In the middle of a drone's body two copper plates share out the battery current, at up to 75.6 V. Design the insulator that carries them on the aluminium deck; 100 a year. Heights are from the deck.

Each plate is 2 mm thick and 124 mm across, with a 56.4 mm square hole and lugs round its rim. Their undersides lie at 12 and 18. A separate spacer, with a 56.5 mm square hole, fills the gap between them. A cap at 20 clamps the stack with four M4 bolts, 21 mm either side of both centre lines, through the deck.

Nuts hang 4 mm below the lower plate's lugs, the ends of their screws 2 mm lower still, and cable terminals reach 116 mm from the centre. A cover of 120 mm inside radius surrounds everything. Tightening a terminal screw, 85.5 mm from the centre, must not turn a plate. Vibration is constant.

The part has three jobs: hold the plates up, keep them from turning, and keep bare metal off the deck. PA12 insulates, and printing gives all three in one piece.

A ring of 104 mm inside and 112 mm outside carries the lower plate at 12 mm, near its rim. The terminal screws push down on the lugs, some 30 mm further out: 30 N on the key puts about 74 MPa into a lug 18 mm wide, which half-hard copper bears. A 56 mm square post rises through both plates and the spacer and takes the tightening torque. It stops at 19.7 mm, 0.3 mm short of the cap, so the bolts squeeze the copper first. They pull 30 mm from the centre and the ring bears at 54 mm, so the plates dish, and at roughly 100 N a bolt the cap lands on the post. An M4 bolt tightened to 1 N m pulls about 1,200 N. The post takes the rest, some 3 MPa over its 1,380 mm², which PA12 bears, and the sprung plates stay gripped.

The bolts run through the post's corners in 4.5 mm holes. Its middle is hollowed to 46 mm, which leaves more than 4 mm round them.

A 2 mm floor, 119 mm in radius, reaches under the longest terminals and still fits inside the cover. The hanging nuts stay 6 mm above it, and the ends of their screws 4 mm.

The part in CadQuery (millimetres):

```python
"""Bus base. Insulates the bus plates from the deck and keys them on its square."""

import cadquery as cq

CLEAR = {3: 3.4, 4: 4.5, 5: 5.5, 6: 6.6, 8: 9, 12: 12.5}  # clearance holes
BUS_T = 2
BUS_D = 124
BUS_SQUARE = 56
BUS_ZS = (12, 18)
BUS_SCREW = 21
COVER_R = 122
COVER_WALL = 2


def four(x, y):
    return [(x, y), (-x, y), (-x, -y), (x, -y)]


floor = cq.Workplane("XY").circle(COVER_R - COVER_WALL - 1).extrude(2)
ring = (
    cq.Workplane("XY")
    .circle(BUS_D / 2 - 6)
    .circle(BUS_D / 2 - 10)
    .extrude(BUS_ZS[0])
)
square = (
    cq.Workplane("XY")
    .rect(BUS_SQUARE, BUS_SQUARE)
    .extrude(BUS_ZS[1] + BUS_T - 0.3)
    .edges("|Z")
    .fillet(6)
)
bore = cq.Workplane("XY", origin=(0, 0, 2)).circle(BUS_SCREW + 2).extrude(BUS_ZS[1])
screws = (
    cq.Workplane("XY")
    .pushPoints(four(BUS_SCREW, BUS_SCREW))
    .circle(CLEAR[4] / 2)
    .extrude(BUS_ZS[1] + BUS_T)
)

result = floor.union(ring).union(square).cut(bore).cut(screws)
```
